A tilting camera cradle has its motor on one side. On the other it needs a pivot, and the camera's leads must cross the joint there without being bent as it tilts.

Datum: the camera-side face of the cradle's cheek, measuring outwards. The cheek is 6 mm thick with an 8 mm reamed hole, and the pivot is fixed in it for good. After a 2 mm gap comes a 688 bearing (8 × 16 × 5), from 8 to 13 mm, fixed in the yoke. Its inner ring is 10.6 mm across at the shoulder.

The motor side already fixes the cradle endwise, so this side must be free to slide. Two leads cross here, 2.6 and 1.6 mm thick.

The load is under 40 N even in a hard landing. It works outdoors. We need 40 a year.

The leads decide the form: on the axis they only twist, so the pivot is hollow. A 5 mm bore passes both (2.6 + 1.6 = 4.2 mm) and leaves a 1.5 mm wall. Both ends are chamfered inside so that the leads don't chafe.

It is turned from 303 stainless bar, which stands weather and a sliding fit without plating.

One end is 8.02 mm across and presses into the cheek's 8 mm hole. The other is 7.99 mm and slides in the bearing, so the motor's bearings alone place the cradle endwise. Between them a collar, 10.4 mm across and 1.5 mm thick, stops the pin at its depth when it is pressed in. The collar ends 0.5 mm short of the bearing, which leaves room to slide.

The pin is 14 mm long and stands 1 mm out of the bearing, so the inner ring is carried over its full width.

The part in CadQuery (millimetres):

```python
"""Idler pin."""

import cadquery as cq

LEAD_IN = 0.4
PRESS = 0.02
DRIVE_BEARING = (8, 16, 5, 10.6)  # 688: bore, outside, width, inner ring
DRIVE_BORE = 5
CHEEK = 6
CHEEK_GAP = 2

DRIVE_JOURNAL = DRIVE_BEARING[0] / 2 - 0.005
SPACER_D = 10.4
PIN_COLLAR, PIN_LENGTH, PIN_SEAT = CHEEK + CHEEK_GAP - 0.5, CHEEK + CHEEK_GAP + DRIVE_BEARING[2] + 1, (DRIVE_BEARING[0] + PRESS) / 2
PIN_OUTSIDE = [(PIN_SEAT - LEAD_IN, 0), (PIN_SEAT, LEAD_IN), (PIN_SEAT, CHEEK), (SPACER_D / 2, CHEEK), (SPACER_D / 2, PIN_COLLAR),
               (DRIVE_JOURNAL, PIN_COLLAR), (DRIVE_JOURNAL, PIN_LENGTH - LEAD_IN), (DRIVE_JOURNAL - LEAD_IN, PIN_LENGTH)]


def make_idler_pin():
    """Tight in its cheek and free to slide in its bearing; the camera's leads pass through it."""
    return (
        cq.Workplane("XZ")
        .polyline([(DRIVE_BORE / 2 + LEAD_IN, 0), *PIN_OUTSIDE, (DRIVE_BORE / 2 + LEAD_IN, PIN_LENGTH), (DRIVE_BORE / 2, PIN_LENGTH - LEAD_IN), (DRIVE_BORE / 2, LEAD_IN)])
        .close()
        .revolve(360, (0, 0, 0), (0, 1, 0))
    )


result = make_idler_pin()
```
